Please design the shaft of a direct-drive propeller motor. All heights are from the underside of the lower bearing.

- Lower bearing 608, 8 mm bore, from 0 to 7 mm; it takes all the thrust.
- Upper bearing 6800, 10 mm bore, from 21.7 to 26.7 mm; its outer ring slides in the housing.
- Rotor bell, 12.00 mm bore, from 27 to 32 mm. It pushes upward with 116 N.
- Propeller hub with a 14 H7 eye, from 32 to 36 mm, to be centred by the shaft.

Torque goes from bell to hub directly and doesn't pass through the shaft. Speed is up to 6,300 rpm, in rain and spray. For service, bell, shaft and upper bearing must lift out upward together, after undoing something from below. We need 12,000 a year.

Since the rotor lifts out upward, the diameters grow from bottom to top: 8, 10, 12 and 14 mm. All the seats are turned in one chucking from 303 stainless bar, so bearings, bell and hub share one axis.

The 14 mm head does two jobs. Its underside catches the bell's lift on a ring 1 mm wide, 41 mm² or about 3 MPa, and its rim, turned to g6, centres the hub with 0.006 to 0.035 mm of play.

The upper seat is 10.004 mm, tight in its bearing, which therefore comes out with the shaft. The lower one is 7.995 mm, a push fit that lets go. An M4 thread in the foot takes a screw and washer that clamp the lower bearing against the shoulder above it. This screw carries the whole thrust and alone keeps the rotor in, so it is set with medium-strength thread-locker, which a key undoes. The foot ends 0.2 mm short of the bearing's face, so the washer presses on the ring and not on the shaft.

The model, in CadQuery:

```python
"""Rotor shaft. The head carries the thrust from the bell down to the lower bearing. z = 0 lies 6 mm below that bearing's underside."""

import cadquery as cq

LOWER_BEARING, LOWER_BEARING_Z = (8, 22, 7), 6  # 608
UPPER_BEARING, UPPER_BEARING_Z = (10, 19, 5), 27.7  # 6800; its outer ring floats on a wave spring
BELL_UNDER = 33
HUB_Z = 38
SHAFT_HEAD, BELL_BORE, PILOT_PLAY = (14, 3.5), 12, 0.015  # the head pilots the hub, H7/g6

LOWER_SEAT_TOP = LOWER_BEARING_Z + LOWER_BEARING[2]
SHAFT_FOOT, SHAFT_TAP = LOWER_BEARING_Z + 0.2, (4, 11, 14)  # thread, its depth, the drill's
LOWER_R, UPPER_R, PRESS_R = (LOWER_BEARING[0] - 0.005) / 2, (UPPER_BEARING[0] + 0.004) / 2, (BELL_BORE + 0.04) / 2  # h5, pushed in and clamped; k5; tight in the bell
HEAD_R, UPPER_SHOULDER = (SHAFT_HEAD[0] - PILOT_PLAY) / 2, UPPER_BEARING_Z + UPPER_BEARING[2]
SHAFT_PROFILE = [
    (LOWER_R - 0.4, SHAFT_FOOT), (LOWER_R, SHAFT_FOOT + 0.4), (LOWER_R, LOWER_SEAT_TOP), (UPPER_R - 0.1, LOWER_SEAT_TOP), (UPPER_R - 0.1, UPPER_BEARING_Z - 0.6), (UPPER_R, UPPER_BEARING_Z), (UPPER_R, UPPER_SHOULDER),
    (PRESS_R - 0.1, UPPER_SHOULDER), (PRESS_R, BELL_UNDER + 0.5), (PRESS_R, HUB_Z), (HEAD_R, HUB_Z), (HEAD_R, HUB_Z + SHAFT_HEAD[1] - 0.4), (HEAD_R - 0.4, HUB_Z + SHAFT_HEAD[1])]

shaft = (
    cq.Workplane("XZ")
    .polyline([(0, SHAFT_FOOT), *SHAFT_PROFILE, (0, SHAFT_PROFILE[-1][1])])
    .close()
    .revolve(360, (0, 0, 0), (0, 1, 0))
)

foot = cq.Workplane("XY", origin=(0, 0, SHAFT_FOOT))
thread = foot.circle(SHAFT_TAP[0] / 2).extrude(SHAFT_TAP[1])
tap_drill = foot.circle(3.3 / 2).extrude(SHAFT_TAP[2])

result = shaft.cut(thread).cut(tap_drill)
```
